- The face of a toy drone shaped like a gorilla: brow, muzzle, eye openings and ears, over a skull that belongs to the back shell.
- Datum: the axis of the head's one upright screw; x forward, z up from the jaw's rim.
- The jaw's screw post ends at z = 0. On it lies the foot of a visor, 1.15 thick; a 1.7 x 8 screw comes up through both, its head's seat 1 mm below.
- The visor is 21.8 wide and begins at x = 3.8.
- The skull's sides stand 19.8 from the middle at z = 0 and lean in 1 in 10. A crest about 26 wide rises through the crown. Behind, a hood carries the head.
- Each ear is a button of 6 mm radius about (-22.7, 32.5), with a pointed tail to the rear. Its flange, under 1 mm thick, lies over the skull.
- Falls of 1 m, nose first. One per toy, 100,000 a year.

The head must take falls on its nose, so it is polypropylene, 0.7 mm thick, which bends and returns. Its sides stand 1.7 mm outside the skull. Less the wall, that leaves 1 mm for the ears' flanges, which are trapped there without screws or glue.

One boss takes the upright screw. It ends 1.2 mm above the jaw's post, so the same screw clamps jaw, visor and head together. The pilot is 6.5 mm deep, enough for the screw's end. At the rear the shell is cut along a slope and simply rests on the hood, and the crown is open round the crest.

The front is open for 22 mm, which gives the visor 0.1 mm a side. Eyes and ears open sideways, across the mould's pull. They cost one slide on each side, and a single slide forms both openings.

The model, in FreeCAD:

```python
"""Head. Drawn from the toy's own origin: the upright screw's axis stands at x = 92.2, y = 0, and the jaw's rim lies at z = 5."""

import math
from itertools import combinations
import FreeCAD as App
import Part
from FreeCAD import Vector

WALL = 0.7  # polypropylene shells
PILOT = 1.35
BOSS_D = 3.5
COWL = [(18, 11, 0), (40, 23.5, 0), (60, 27, 0), (78, 26, 0), (88.5, 22, 0), (25, 11, 23), (42, 21, 28), (60, 24.3, 28), (45, 15, 46), (53, 18.6, 46),
        (50, 8, 49.5)]
CREST = [(44, 14.5, 30), (56, 15.5, 30), (89.2, 3.8, 30), (46, 12, 46.5), (56, 13, 50.5), (77, 6.3, 54.5), (79, 0, 55.5), (85, 4, 50), (86, 0, 50.5),
         (89, 3, 43)]
HEAD_RIM = 5
HEAD_SIDE = lambda z: 21.5 - (z - HEAD_RIM) / 10
CRANIUM = [(46, HEAD_SIDE(5), 5), (86, HEAD_SIDE(5), 5), (97, 18.2, 5), (50, HEAD_SIDE(46), 46), (75, HEAD_SIDE(50), 50), (77.5, 12, 52.5),
           (52, 12, 48), (85, HEAD_SIDE(34), 34), (94.5, 15.5, 37)]
MUZZLE = [(84, 20.5, 5), (98, 19.3, 5), (113.5, 13.5, 5), (85, 17, 34), (95, 14.8, 34), (107.5, 13, 25), (111, 13, 16)]
EYE = [(86, 29), (98, 20.5), (97, 7.5), (87, 15.5)]  # (x, z)
EAR_CENTRE = (69.5, 37.5)
EAR_R = 6
EAR_TAIL = [(61, 42), (70, 31.5)]
VISOR_X, VISOR_HALF, VISOR_WALL = 95.8, 11, 1.15
VISOR_FOOT = HEAD_RIM + 0.05
HEAD_SCREW = (92.2, 0)


def both(points):
    """The points and their mirror images across the middle."""
    return [*points, *((p[0], -p[1], *p[2:]) for p in points[::-1] if p[1])]


def hull(corners):
    """The sides of the convex hull, each as its outward normal and its corners in order."""
    points = [Vector(*p) for p in corners]
    sides = {}
    for a, b, c in combinations(points, 3):
        normal = (b - a).cross(c - a)
        if normal.Length < 1e-6:
            continue
        normal.normalize()
        heights = [(p - a).dot(normal) for p in points]
        if min(heights) < -1e-6 and max(heights) > 1e-6:
            continue
        if max(heights) > 1e-6:
            normal = normal * -1
        on_side = tuple(i for i, h in enumerate(heights) if abs(h) <= 1e-6)
        if on_side in sides:
            continue
        ring = [points[i] for i in on_side]
        middle = Vector(0, 0, 0)
        for p in ring:
            middle = middle + p * (1 / len(ring))
        u = ring[0] - middle
        u.normalize()
        v = normal.cross(u)
        ring.sort(key=lambda p: math.atan2((p - middle).dot(v), (p - middle).dot(u)))
        sides[on_side] = (normal, ring)
    return list(sides.values())


def facets(corners, wall=0, open_to=0):
    """The faceted body over these corners; with a wall, the room inside it, which is open below (-1) or above (1)."""
    sides = hull(corners)
    if not wall:
        faces = [Part.Face(Part.makePolygon(ring + ring[:1])) for normal, ring in sides]
        return Part.makeSolid(Part.makeShell(faces))
    low = [min(p[i] for p in corners) - 1 for i in range(3)]
    high = [max(p[i] for p in corners) + 1 for i in range(3)]
    room = Part.makeBox(*(h - l for l, h in zip(low, high)), Vector(*low))
    for normal, ring in sides:
        if normal.z * open_to < 0.999:
            room = room.cut(Part.makeCylinder(300, 300, ring[0] - normal * wall, normal))
    return room


def post(at, tip, root, d, draft):
    """A round boss or core pin, d across at its tip and wider toward its root."""
    length = abs(root - tip)
    return Part.makeCone(d / 2, d / 2 + length * math.tan(math.radians(draft)), length, Vector(*at, tip), Vector(0, 0, root - tip))


def pilot(at, mouth, depth):
    return post(at, mouth + depth, mouth - 1, PILOT - 0.05, 0.55)


def outline(points):
    """A face over (x, z) points."""
    corners = [Vector(x, 0, z) for x, z in points]
    return Part.Face(Part.makePolygon(corners + corners[:1]))


def ear_outline(grow=0):
    (x, z), r = EAR_CENTRE, EAR_R + grow
    top, low = [Vector(p[0] - grow * k, 0, p[1] + grow * j) for p, k, j in zip(EAR_TAIL, (2, 0.3), (1, -1))]
    crown = Vector(x, 0, z + r)
    return Part.Face(Part.Wire([Part.LineSegment(top, crown).toShape(),
                                Part.Arc(crown, Vector(x + r, 0, z), low).toShape(),
                                Part.LineSegment(low, top).toShape()]))


def side_prism(face, side, start=12, end=45):
    """An (x, z) outline drawn across one side of the head."""
    return face.translated(Vector(0, side * start, 0)).extrude(Vector(0, side * (end - start), 0))


head_room = facets(both(CRANIUM), WALL, -1).fuse(facets(both(MUZZLE), WALL, -1)).removeSplitter()


def head_cores(side):
    """What the eye and the ear take out of one side."""
    return [side_prism(face, side).cut(head_room) for face in (outline(EYE), ear_outline(0.1))]


def head_blank():
    boss = VISOR_FOOT + VISOR_WALL + 0.02
    room = head_room.cut(post(HEAD_SCREW, 0, 50, BOSS_D - 0.2, 0.55))
    head = facets(both(CRANIUM)).fuse(facets(both(MUZZLE))).removeSplitter()
    head = head.cut(room)
    head = head.cut(Part.makeBox(6, 6, boss, Vector(HEAD_SCREW[0] - 3, HEAD_SCREW[1] - 3, 0)))
    # it sits on the hood, and is open round the crest and the visor
    hood = outline([(30, 60), (52.5, 47.2), (87.8, HEAD_RIM - 0.2), (87.8, 0), (30, 0)])
    head = head.cut(hood.translated(Vector(0, -30, 0)).extrude(Vector(0, 60, 0)))
    head = head.cut(facets(both(COWL))).cut(facets(both(CREST)))
    head = head.cut(Part.makeBox(120 - VISOR_X, 2 * VISOR_HALF, 40, Vector(VISOR_X, -VISOR_HALF, 0)))
    return head.cut(pilot(HEAD_SCREW, boss, depth=6.5)).removeSplitter()


def make_head():
    head = head_blank()
    for core in head_cores(1) + head_cores(-1):
        head = head.cut(core)
    return head.removeSplitter()


result = make_head()
Part.show(result)
```
